Eight times in each painting robot, a cable bundle 9 to 15 mm thick has to be held clear of a casting, so 3200 of these are needed a year for 400 robots. Each place offers one M5 thread in a flat seat, the smallest being 18 mm wide with 5.5 mm corners and reaching 9.5 mm behind the screw; the bundle is to be held about 28 mm above the seat, against a face 13 mm in front of the screw. The bundle pulls with up to 20 N as the arm moves; at one place the part is mounted upside down, with the bundle on its other side. At another the bundle runs square to the seat, up the part instead of across it.

One small angle can serve all eight places, which is worth more at 3200 a year than a special shape for each. It is laser-cut from 2 mm steel sheet, bent once and zinc plated.

The width of 13 mm and a foot that ends 8 mm behind the screw fit the smallest seat, including its rounded corners. The upright's face stands 13 mm in front of the 5.5 mm hole and rises to 38 mm.

A pull of 20 N at 28 mm gives 560 N mm. In a section 13 by 2 mm that is 65 MPa; 1 mm sheet would see 258 and could bend.

Two slots, 8 by 3 mm, lie 4 mm above and below the holding height. A cable tie goes round the 5 mm bridge between them and cannot slide, whichever side the bundle is on. Where the bundle runs up the bracket, a tie 2.5 mm wide goes on edge through one slot and round the side of the upright, and cannot slide either.

The model, in CadQuery:

```python
"""Cable bracket."""

import cadquery as cq

CLEAR = {2.5: 2.9, 3: 3.4, 4: 4.5, 5: 5.5, 6: 6.6, 8: 9, 10: 11, 16: 18}
SHEET, BRACKET_WIDE, BRACKET_FOOT, BRACKET_HIGH, BRACKET_REACH, TIE_HIGH = 2, 13, 8, 38, 13, 28


def angle(t, foot, leg, y0, y1):
    """A plate bent square, with an inside radius of its thickness: the foot lies on z = 0 toward -x, the leg's back on x = 0."""
    return (
        cq.Workplane("XZ", origin=(0, y1, 0))
        .moveTo(-foot, 0)
        .lineTo(-2 * t, 0)
        .tangentArcPoint((0, 2 * t), relative=False)
        .lineTo(0, leg)
        .lineTo(-t, leg)
        .lineTo(-t, 2 * t)
        .tangentArcPoint((-2 * t, t), relative=False)
        .lineTo(-foot, t)
        .close()
        .extrude(y1 - y0)
    )


bracket = (
    angle(SHEET, BRACKET_REACH + BRACKET_FOOT, BRACKET_HIGH, -BRACKET_WIDE / 2, BRACKET_WIDE / 2)
    .copyWorkplane(cq.Workplane("XY", origin=(-BRACKET_REACH, 0, SHEET)))
    .hole(CLEAR[5])
)

# the cable tie goes round the bridge between two slots
slots = (
    cq.Workplane("YZ")
    .pushPoints([(0, TIE_HIGH - 4), (0, TIE_HIGH + 4)])
    .slot2D(8, 3)
    .extrude(-SHEET)
)
bracket = bracket.cut(slots)

result = bracket
```
